In a small two-finger gripper one gear moves both jaws, each by its own rack, in opposite directions. Sixty grippers a year need one gear each.

Neighbours, from the gear's axis and the cover plate below it (z = 0):
- Racks on both sides: module 0.8, 20 degrees, pitch lines 6.4 mm from the axis, teeth from z = 0.5 to 10, tooth gaps 0.08 mm wider than half the pitch.
- Motor shaft from above: 6 mm, ending at z = 1, with a 2 mm key that reaches 3.8 mm from the axis between z = 1.5 and 8.5.
- The next plate is at z = 20. The carriages of the jaws' slides hang from it over the gear, down to z = 12 and to within 3.3 mm of the axis.

Motion and load:
- 10 mm of travel per jaw, with about 0.2 mm of play at most.
- 0.9 N m rated, 1.6 N m peak, shared by the racks.
- Several million grips, greased once.

The pitch lines fix the tooth count: 2 x 6.4 / 0.8 = 16. Ten millimetres of travel is then a quarter turn, so the same few teeth do all the work, and 42CrMo4 is chosen for its strength and wear.

At peak each rack takes 1.6 / 0.0064 / 2 = 125 N. On an 8 mm wide tooth that is 125 / (8 x 0.8 x 0.295) = 66 MPa at the root, which is low for this steel. The 8 mm width lies from z = 1 to 9, inside the racks' height and clear of the cover.

The 6 mm bore is reamed and has a 2 mm keyway reaching 4 mm from the axis. The gear is glued on the shaft, so that it can't slide down onto the cover. The keyway lies under a tooth, not under a gap; that leaves about 1.3 mm of metal at its corners.

The blank is turned, the teeth are hobbed 0.08 mm thinner than half the pitch, and the keyway is broached through. With the racks' own 0.08 mm that makes 0.16 mm of play.

The part in CadQuery (millimetres):

```python
"""Pinion. Involute teeth, the first about +x. Here z = 0 is the gear's lower face, 1 mm above the cover plate."""

from math import acos, cos, pi, radians, sin, tan
import cadquery as cq

MODULE = 0.8
PINION_TEETH = 16

PITCH_R = MODULE * PINION_TEETH / 2
BACKLASH = 0.08
PINION_W, MOTOR_SHAFT, KEY = 8, 6, (2, 4)  # the key's width, and how far its way reaches from the axis

base, root, tip = PITCH_R * cos(radians(20)), PITCH_R - 1.25 * MODULE, PITCH_R + MODULE
involute = lambda r: tan(acos(min(base / r, 1))) - acos(min(base / r, 1))
half = lambda r: (pi * MODULE / 2 - BACKLASH) / 2 / PITCH_R + involute(PITCH_R) - involute(r)
at = lambda r, a: (r * cos(a), r * sin(a))
radii = [base + (tip - base) * k / 4 for k in range(5)]

teeth = cq.Workplane("XY").moveTo(*at(root, -half(base)))
for k in range(PINION_TEETH):
    a, step = 2 * pi * k / PINION_TEETH, 2 * pi / PINION_TEETH
    teeth = (
        teeth.lineTo(*at(base, a - half(base)))
        .spline([at(r, a - half(r)) for r in radii])
        .threePointArc(at(tip, a), at(tip, a + half(tip)))
        .spline([at(r, a + half(r)) for r in reversed(radii)])
        .lineTo(*at(root, a + half(base)))
        .threePointArc(at(root, a + step / 2), at(root, a + step - half(base)))
    )
teeth = teeth.close().extrude(PINION_W)

blank = (
    cq.Workplane("XY")
    .circle(tip)
    .circle(MOTOR_SHAFT / 2)
    .extrude(PINION_W)
    .faces("|Z")
    .edges()
    .chamfer(0.3)
)
keyway = cq.Workplane("XY").box(KEY[1], KEY[0], PINION_W, centered=(False, True, False))

result = teeth.intersect(blank).cut(keyway)
```
